- Holds the valve plate of an air vent down on its float chamber; a visible part of the product.
- Datum: centre of the chamber's rim, z up.
- Chamber: brass, threaded M30 × 1 outside from z = 0 to −8.5, then plain 30 mm down to −10.5, with a 32 mm collar below.
- Plate: flange 28.6 mm across, from z = 0 to 2. Its O-ring seals radially inside the chamber.
- The plate's 8 mm spout rises 5 mm off centre and passes through the lid. Plate and lid turn together as the lid is screwed on.
- A cap on the spout comes down to z = 3.95.
- A knob next to the chamber leaves 18.8 mm of radius.
- Pressure pushes the plate up with 240 N at test.
- Must come off for cleaning. Up to 110 °C.
- Yearly need: 100,000.

The lid only has to hold the plate down, since the O-ring seals without clamping force. A round cap does that: 33 mm across and 11.5 mm high, with 1.5 mm of wall outside the thread and a 1.5 mm roof.

Its roof bears on the plate at z = 2 and ends at z = 3.5, under the spout's cap. The thread is 8.4 mm long. Above it, 1.6 mm of plain 29 mm bore takes the plate's flange.

An 8.5 mm hole, 5 mm off centre, lets the spout through and carries the plate round with the lid.

Brass C360 cuts freely, so the lid is turned from bar in two set-ups, drilled and polished. For a round piece this small, that saves a forging die, and the bright finish suits a part in view. The top edge is rounded to 1.5 mm.

The lid must come off for cleaning, and a smooth polished side would give wet fingers nothing to grip. So a straight knurl of 0.8 mm pitch runs round the side, 8 mm high from 1 mm above the open end. Its grooves are 0.3 mm deep and leave 1.2 mm of wall outside the thread.

The knurl is rolled before the bore is cut, so that the thin wall is not squeezed. Rolling raises the crests, so that band is first turned about 0.2 mm under the lid's 33 mm. Polishing keeps to the roof and the rounded edge, so as not to wear the crests down.

The part in CadQuery (millimetres):

```python
"""Vent lid, from the middle of its open end, z up; that end lies at z = -8 from the chamber's rim."""

import cadquery as cq

RIM_D = 30
FINE_PITCH = 1
LID_D, LID_EDGE, SPOUT_X = 33, 1.5, 5
LID_H, LID_WALL, LID_THREAD, LID_HOLE = 11.5, 1.5, 8.4, 8.5
KNURL_Z, KNURL_H, KNURL_DEPTH, KNURL_TEETH = 1, 8, 0.3, 130  # straight, 0.8 pitch; rolled before the bore is cut

roof, core = LID_H - LID_WALL, (RIM_D - FINE_PITCH) / 2
lid = (
    cq.Workplane("XZ")
    .polyline([
        (RIM_D / 2 + 0.2, 0), (LID_D / 2 - 0.3, 0), (LID_D / 2, 0.3), (LID_D / 2, LID_H), (0, LID_H), (0, roof),
        (core, roof), (core, LID_THREAD), (RIM_D / 2, LID_THREAD), (RIM_D / 2, 0.2),
    ])
    .close()
    .revolve(360, (0, 0, 0), (0, 1, 0))
    .faces(">Z").edges("%CIRCLE").fillet(LID_EDGE)
    .faces(">Z").workplane(origin=(SPOUT_X, 0, LID_H))
    .hole(LID_HOLE)
)

# the knurl's grooves, each cut by the inner corner of a square bar
grooves = (
    cq.Workplane("XY", origin=(0, 0, KNURL_Z))
    .polarArray(LID_D / 2 + 0.05, 0, 360, KNURL_TEETH)
    .polygon(4, 2 * (KNURL_DEPTH + 0.05))
    .extrude(KNURL_H)
)
lid = lid.cut(grooves)

result = lid
```
